An operator's box with an emergency stop stands on a slim post beside a painting machine. Design the piece that ties the post to the workshop floor.

- The post is a square steel tube, 40 x 40 mm with 3 mm walls and 1 m long. It stands upright on the middle of this piece and is joined to it for good.
- The emergency stop is 1.1 m above the floor. Reckon with 200 N of sideways push there, from any side, when someone hits or leans on it.
- The floor is concrete, and the shop uses M10 anchors, put in from above with the post already in place.
- It is an indoor booth with paint mist and wet cleaning.
- One goes with each machine, 120 machines a year.

A push of 200 N at 1.1 m tips the post with 220 N m, and the floor anchors must hold that. A square plate of S235 does it: 200 x 200 x 8 mm, laser-cut with its holes, welded to the post and painted with it.

Four 11 mm holes for M10 anchors stand on a 160 mm square. Their centres are 60 mm outside the post's faces, so the anchors can be set with the post in place. When the plate tips about one edge, the two far anchors, 180 mm away, pull 220 / 0.18 / 2 = 611 N each.

The edge it tips on bears the same 1,222 N, 80 mm from the post's face. That bends the plate there with 98 N m, or 46 MPa in 8 mm. A 3 mm plate would see about 326 MPa and yield. The corners are rounded by 10 mm.

The model, in CadQuery:

```python
"""Stand foot."""

import cadquery as cq

M10_CLEAR = 11
STAND_FOOT = 200
STAND_FOOT_T = 8
STAND_ANCHORS = 160

foot = (
    cq.Workplane("XY")
    .rect(STAND_FOOT, STAND_FOOT)
    .extrude(STAND_FOOT_T)
    .edges("|Z")
    .fillet(10)
    .cut(
        cq.Workplane("XY")
        .rarray(STAND_ANCHORS, STAND_ANCHORS, 2, 2)
        .circle(M10_CLEAR / 2)
        .extrude(STAND_FOOT_T)
    )
)

result = foot
```
